One half, on the +y side, of the white fairing round a drone's arm. A mirrored half closes it at y = 0. Datum: the joint face at x = 0 on the root's axis, z up.

- Root fitting: 82.7 mm diameter from x = 3 to 29, with M3 threads at x = 25, at 30°, 90° and 150° from the top. A clamping ring bored 86.4 mm must turn freely over the painted fairing.
- Arm tube: 36 mm diameter, axis at z = 15, ending at x = 393.
- Motor: 87 mm diameter, turning about a vertical line at x = 442, from z = 22 to 51. Its four M4 screws, on a 36 mm circle, are driven from below.
- Speed controller: under the motor, down to z = -12.
- Loads: rotor wash and handling only; the tube carries the lift.
- Rain must run out.
- 180 a year, and as light as possible.

Since the tube carries the lift, this can be a skin: ASA sheet, thermoformed to 1 mm and painted. ASA stands up to sunlight, and a forming tool is affordable at 180 a year. Splitting the arm along its upright middle plane lets each half leave the tool sideways. The pod's floor rises 4° from the seam for the same reason.

The root is 85 mm outside, which leaves the ring room over the paint. From x = 34 to 272 the section shrinks to 38.3 mm, the tube plus glue and skin. Most of the taper is underneath, because the tube lies 15 mm above the root's axis.

The pod is 108 mm across at its widest and draws in to 94 mm at its rim, where 2.2 mm remains round the turning motor. Four 9 mm holes in the floor drain it, and two of them let a driver reach the motor screws. The edge stops 0.12 mm short of the middle plane, for a filled seam.

CAD program (build123d, mm):

```python
"""Left arm shell."""

import math
from functools import cache
from build123d import *

MOTOR_R = 800
JOINT_R = 358
GLUE = 0.15
CLEAR_M3 = 3.4
STUB_D = 85
FLANGE_T = 3
ARM_SCREW_Z = 25
COUPLING_SCREWS = range(30, 360, 60)
MOTOR_X, TUBE_Z = MOTOR_R - JOINT_R, 15
SPAR_D = 36
FAIRING, SEAM_GLUE = 1, 0.24  # the shell is only a fairing: two halves, glued on plug and spar, with their seam filled before painting
TUBE_D = SPAR_D + 2 * (GLUE + FAIRING)
ARM_ROWS = ((34, STUB_D, 0), (57, 79, 2), (92, 64, 8), (142, 54, 11), (192, 46, 14), (242, 40, TUBE_Z), (272, TUBE_D, TUBE_Z))  # x, diameter, height
POD_D, POD_CURVE, POD_FLOOR, POD_WAIST, POD_RIM, POD_BLEND = 108, 75, -20, 12, 44, 8
POD_DRAFT = 4  # the floor rises by that angle from the seam, and so leaves the forming tool
POD_VENT_D, POD_VENTS = 9, ((-30, 11), (30, 11))  # in each half, with one more under each motor screw
MOTOR_PCD = 36


def polar(r, angle, at=(0, 0)):
    return at[0] + r * math.cos(math.radians(angle)), at[1] + r * math.sin(math.radians(angle))


def between(rows, x):
    """The row at x on smooth curves that pass through the given rows and never overshoot them."""
    rates = [[(v - u) / (b[0] - a[0]) for u, v in zip(a[1:], b[1:])] for a, b in zip(rows, rows[1:])]
    slopes = [[0] * len(rates[0]), *([2 * p * q / (p + q) if p * q > 0 else 0 for p, q in zip(a, b)] for a, b in zip(rates, rates[1:])), rates[-1]]
    k = max(i for i in range(len(rows) - 1) if rows[i][0] <= x + 1e-9)
    h = rows[k + 1][0] - rows[k][0]
    t = (x - rows[k][0]) / h
    return [(1 + 2 * t) * (1 - t) ** 2 * a + t * (1 - t) ** 2 * h * p + t * t * (3 - 2 * t) * b + t * t * (t - 1) * h * q
            for a, b, p, q in zip(rows[k][1:], rows[k + 1][1:], slopes[k], slopes[k + 1])]


def facing(at, way):
    """The place whose z axis points that way."""
    return Location(Plane(at, z_dir=way))


MOTOR_SCREWS = [polar(MOTOR_PCD / 2, a) for a in range(45, 360, 90)]
AXIAL = Rot(0, 90, 0)  # lays a turned piece's z along the arm


def round_the_coupling(z, d, angles=COUPLING_SCREWS):
    """Places on a diameter of the coupling, each with its z pointing out."""
    return [facing((*polar(d / 2, a), z), (*polar(1, a), 0)) for a in angles]


ARM_HOLES = [  # of the half on the +y side
    *[(AXIAL * p, CLEAR_M3) for p in round_the_coupling(ARM_SCREW_Z, STUB_D) if p.position.Y > 0],
    *[(facing((MOTOR_X + x, y, POD_FLOOR), (0, 0, -1)), POD_VENT_D) for x, y in (*MOTOR_SCREWS, *POD_VENTS) if y > 0]]


def pierce(holes, depth=4):
    """Drills the listed holes through a thin wall of the part being built."""
    add([place * Solid.make_cylinder(d / 2, depth + 1, Plane.XY.offset(-depth)) for place, d in holes], mode=Mode.SUBTRACT)


def arm_body(inset=0, start=FLANGE_T + GLUE, rim=POD_RIM):
    """The solid arm, that far inside its skin, as its +y half has it: round root, swept-up taper, tube and pod."""
    def station(x, z):
        return Plane((x, 0, z), x_dir=(0, 0, -1), z_dir=(1, 0, 0))

    def barrel(z):
        return POD_D / 2 - POD_CURVE + math.sqrt((POD_CURVE - inset) ** 2 - (z - POD_WAIST) ** 2), z

    first, last, low = ARM_ROWS[0][0], ARM_ROWS[-1][0], POD_FLOOR - 5
    with BuildPart() as pod:
        with BuildSketch(Plane.XZ):
            with BuildLine():
                RadiusArc(barrel(low), barrel(rim), inset - POD_CURVE)
                Polyline(barrel(rim), (0, rim), (0, low), barrel(low))
            make_face()
        revolve(axis=Axis.Z)
        split(bisect_by=Plane.XY.offset(POD_FLOOR + inset).rotated((POD_DRAFT, 0, 0)))
        fillet(pod.faces().sort_by(Axis.Z)[0].edges(), POD_BLEND - inset)
    with BuildPart() as arm:
        for k in range(35):
            x = first + (last - first) * k / 34
            d, z = between(ARM_ROWS, x)
            with BuildSketch(station(x, z)):
                Circle(d / 2 - inset)
        loft()
        with BuildSketch(station(start, 0)):
            Circle(STUB_D / 2 - inset)
        extrude(amount=first - start)
        with BuildSketch(station(last, TUBE_Z)):
            Circle(TUBE_D / 2 - inset)
        extrude(amount=MOTOR_X - last)
        add(Pos(MOTOR_X, 0, 0) * pod.part)
        fillet(arm.edges().filter_by(GeomType.BSPLINE).filter_by(lambda e: e.center().X > last + 50 and e.bounding_box().max.Z > 0), POD_BLEND + inset)
    return arm.part


@cache
def make_left_arm_shell():
    with BuildPart() as half:
        add(arm_body())
        add(arm_body(FAIRING, 0, POD_RIM + 3), mode=Mode.SUBTRACT)
        split(bisect_by=Plane.ZX.offset(SEAM_GLUE / 2))
        pierce(ARM_HOLES)
    return half.part


result = make_left_arm_shell()
```
